Design the output shaft of a steering servo, 3,000 a year. Heights run up the axis from the lower bearing's underside.

- Bearings: 6 mm bores, at 0 to 2.5 and 11 to 14. The upper one slides on over the spline.
- Drive: 15-tooth pinion, module 0.5, shift +0.4, 10.75 mm away toward +X, at 5.4 to 8.6; ratio 28 : 15.
- Passing wheels on that pinion's axis: 17.46 mm across at 3.1 to 3.8, and 14.48 mm at 8.6 to 10.8.
- Arm: 25-tooth spline, 5.9 mm, top at 19.9, M3 x 6 screw.
- Sensor coupler: round-ended, 4.68 x 3.58 x 2.1 mm, its length along X at neutral, pressed in from below, with a gate stub on its back.
- Stops: case ribs at 8.6 to 11, from 5.15 mm radius outward, faces 1.5 mm off the axis on the pinion's side, to be met 90 degrees either side of neutral.

Loads: 1.26 N m; 124 N on the lower bearing. We have no hob or broach for the spline.

Without a tool for the spline I cannot cut this shaft in-house, so spline, teeth, stop lug and coupler pocket come from one metal injection moulding in 16MnCr5. It is case-hardened for the teeth, and only the two 5.997 mm journals are ground.

The spline at 5.9 mm passes through the upper bearing. The large passing wheel comes within 2.02 mm of the axis, so the shaft is necked to 3.6 mm over 1.2 mm, leaving 0.22 mm. The drive torque leaves above the neck, which does little but bend: 124 N x 2.85 mm / 4.58 mm³ = 77 MPa.

The lug is 3 mm wide, reaches 6.1 mm and is 2.2 mm high, with 2 mm fillets at its root. The pocket is 0.08 mm smaller than the coupler, and a recess in its floor takes the gate stub. Below the M3 thread a tapered core runs on to 12 mm depth, which evens out the moulding's wall.

The model, in build123d:

```python
"""Output gear. Spline, journals, gear and stop lug in one metal moulding; the upper bearing slides on over the spline."""

import math
from collections import namedtuple
from build123d import *

EDGE = 0.2
DECK_Z = 14.9
FACE_GAP = 0.2
LEAD_IN = 0.15
PRESSURE_ANGLE, THINNING = 20, 0.02  # a tooth is thinned by this share of its module, and a mesh has both gears' thinning as backlash
Gear = namedtuple("Gear", "module teeth shift thinning", defaults=[THINNING])
OUTPUT_GEAR = Gear(0.5, 28, -0.4)
REAR_WHEEL_T = 1
OUTPUT_GEAR_T = 3
END_PLAY = 0.05
SPLINE_TEETH, SPLINE_D, SPLINE_ROOT, SPLINE_LAND = 25, 5.9, 5.3, 0.12  # 25T servo spline
SPLINE_TOP, SPLINE_CHAMFER = 30.8, 0.3
ARM_SCREW_D = 3
ARM_THREAD = 6.8
SHANK_D, NECK_D, NECK_L, CORING_D, CORING_TIP_D, CORING_DEPTH = 6.7, 3.6, 1.2, 2.4, 2.1, 12
STOP_W, STOP_H, STOP_REACH, STOP_FILLET = 3, 2.2, 6.1, 2
COUPLER_L = 4.6
COUPLER_W = 3.5
COUPLER_H = 2.1
GATE_ROOM_D, GATE_ROOM_H = 2, 0.6
BEARING_BORE = 6
LOWER_BEARING_W = 2.5
UPPER_BEARING_W = 3
LOWER_BEARING_Z, UPPER_BEARING_Z = 10.9, 21.9
BEARING_PLAY = 0.003
RACE_RELIEF = 0.2
MOTOR_TOP = 13.8


def pitch_r(gear):
    return gear.module * gear.teeth / 2


def tip_r(gear):
    return pitch_r(gear) + gear.module * (1 + gear.shift)


def root_r(gear):
    return pitch_r(gear) - gear.module * (1.25 - gear.shift)


def polar(r, degrees, x=0):
    return x + r * math.cos(math.radians(degrees)), r * math.sin(math.radians(degrees))


LOWER_WHEEL_Z = MOTOR_TOP + FACE_GAP
REAR_WHEEL_Z = DECK_Z + FACE_GAP
OUTPUT_GEAR_Z = REAR_WHEEL_Z + REAR_WHEEL_T + FACE_GAP
JOURNAL_D = BEARING_BORE - BEARING_PLAY
BEARING_SEAT_TOP = UPPER_BEARING_Z + UPPER_BEARING_W
SPLINE_Z = BEARING_SEAT_TOP + RACE_RELIEF
NECK_Z = LOWER_WHEEL_Z - FACE_GAP
UP = (Align.CENTER, Align.CENTER, Align.MIN)
DOWN = (Align.CENTER, Align.CENTER, Align.MAX)


def stop_outline():
    """The output gear's shank and its stop lug, which points to -X at neutral."""
    with BuildSketch() as outline:
        Rectangle(2 * STOP_REACH, STOP_W, align=(Align.MAX, Align.CENTER))
        Circle(SHANK_D / 2)
        fillet([v for v in outline.vertices() if -SHANK_D / 2 < v.X < 0], STOP_FILLET)
    return outline.sketch


def half_tooth(gear, r):
    """Half the angle that an involute tooth takes up at radius r."""
    pressure = math.radians(PRESSURE_ANGLE)
    at_r = math.acos(min(pitch_r(gear) * math.cos(pressure) / r, 1))
    thickness = gear.module * (math.pi / 2 + 2 * gear.shift * math.tan(pressure) - gear.thinning)
    return math.degrees(thickness / (2 * pitch_r(gear)) + math.tan(pressure) - pressure - math.tan(at_r) + at_r)


def toothed_outline(gear, outer_r=None):
    """Involute teeth, the first on +X, each flank in two arcs; outer_r turns their tips down."""
    root, tip = root_r(gear), outer_r or tip_r(gear)
    foot = max(root, pitch_r(gear) * math.cos(math.radians(PRESSURE_ANGLE)))
    radii, pitch = [foot + (tip - foot) * (k / 4) ** 1.5 for k in range(5)], 360 / gear.teeth
    with BuildSketch() as outline:
        with BuildLine():
            for k in range(gear.teeth):
                rising, falling = [[polar(r, k * pitch + side * half_tooth(gear, r)) for r in (root, *radii)] for side in (-1, 1)]
                for flank in (rising, falling):
                    if foot > root:
                        Line(flank[0], flank[1])
                    ThreePointArc(*flank[1:4])
                    ThreePointArc(*flank[3:])
                ThreePointArc(rising[-1], polar(tip, k * pitch), falling[-1])
                ThreePointArc(falling[0], polar(root, (k + 0.5) * pitch), polar(root, (k + 1) * pitch - half_tooth(gear, root)))
        make_face()
    return outline.sketch


def spline_corners():
    """The serration of the output, with a land at each tip and root."""
    land = math.degrees(SPLINE_LAND / SPLINE_D)
    return [polar(diameter / 2, (k + step) * 360 / SPLINE_TEETH + side * land)
            for k in range(SPLINE_TEETH) for diameter, step in ((SPLINE_D, 0), (SPLINE_ROOT, 0.5)) for side in (-1, 1)]


def circles_at(part, z, d):
    """The round edges of diameter d at height z."""
    return [e for e in part.edges().filter_by(GeomType.CIRCLE) if abs(e.radius - d / 2) < 1e-4 and abs(e.center().Z - z) < 1e-4]


teeth_z, neck_z, shoulder_z, spline_z, top = [z - LOWER_BEARING_Z for z in (OUTPUT_GEAR_Z, NECK_Z, UPPER_BEARING_Z - END_PLAY, SPLINE_Z, SPLINE_TOP)]
with BuildPart() as gear:
    with BuildSketch(Plane.XY.offset(spline_z)):
        Polygon(*spline_corners(), align=None)
    extrude(amount=top - spline_z)
    with BuildSketch(Plane.XZ):
        Polygon((SPLINE_D / 2 - SPLINE_CHAMFER, top), (SPLINE_D / 2 + EDGE, top - SPLINE_CHAMFER - EDGE), (SPLINE_D / 2 + EDGE, top), align=None)
    revolve(axis=Axis.Z, mode=Mode.SUBTRACT)
    # Journals of the MR106 bearings, and between their shoulders the shank, necked for the lower wheel
    Cylinder(JOURNAL_D / 2, spline_z, align=UP)
    chamfer(circles_at(gear, 0, JOURNAL_D), LEAD_IN)
    with Locations((0, 0, LOWER_BEARING_W)):
        Cylinder(SHANK_D / 2, shoulder_z - LOWER_BEARING_W, align=UP)
    with BuildSketch(Plane.XY.offset(neck_z)):
        Circle(SHANK_D)
        Circle(NECK_D / 2, mode=Mode.SUBTRACT)
    extrude(amount=NECK_L, mode=Mode.SUBTRACT)
    # Teeth and stop lug
    with BuildSketch(Plane.XY.offset(teeth_z)):
        add(toothed_outline(OUTPUT_GEAR))
    extrude(amount=OUTPUT_GEAR_T)
    with BuildSketch(Plane.XY.offset(teeth_z + OUTPUT_GEAR_T)):
        add(stop_outline())
        Circle(STOP_REACH, mode=Mode.INTERSECT)
    extrude(amount=STOP_H)
    # Pocket that keys the sensor's coupler to the lug
    with BuildSketch():
        SlotOverall(COUPLER_L, COUPLER_W)
    extrude(amount=COUPLER_H, mode=Mode.SUBTRACT)
    # Recess for the stub of the coupler's gate, so that the coupler seats on the pocket's floor
    with Locations((0, 0, COUPLER_H)):
        Cylinder(GATE_ROOM_D / 2, GATE_ROOM_H, align=UP, mode=Mode.SUBTRACT)
    # M3 thread for the arm screw, cored on below it to keep the moulding's wall even
    with Locations((0, 0, top)):
        Cylinder(ARM_SCREW_D / 2, ARM_THREAD, align=DOWN, mode=Mode.SUBTRACT)
        Cone(CORING_TIP_D / 2, CORING_D / 2, CORING_DEPTH, align=DOWN, mode=Mode.SUBTRACT)

result = gear.part
```
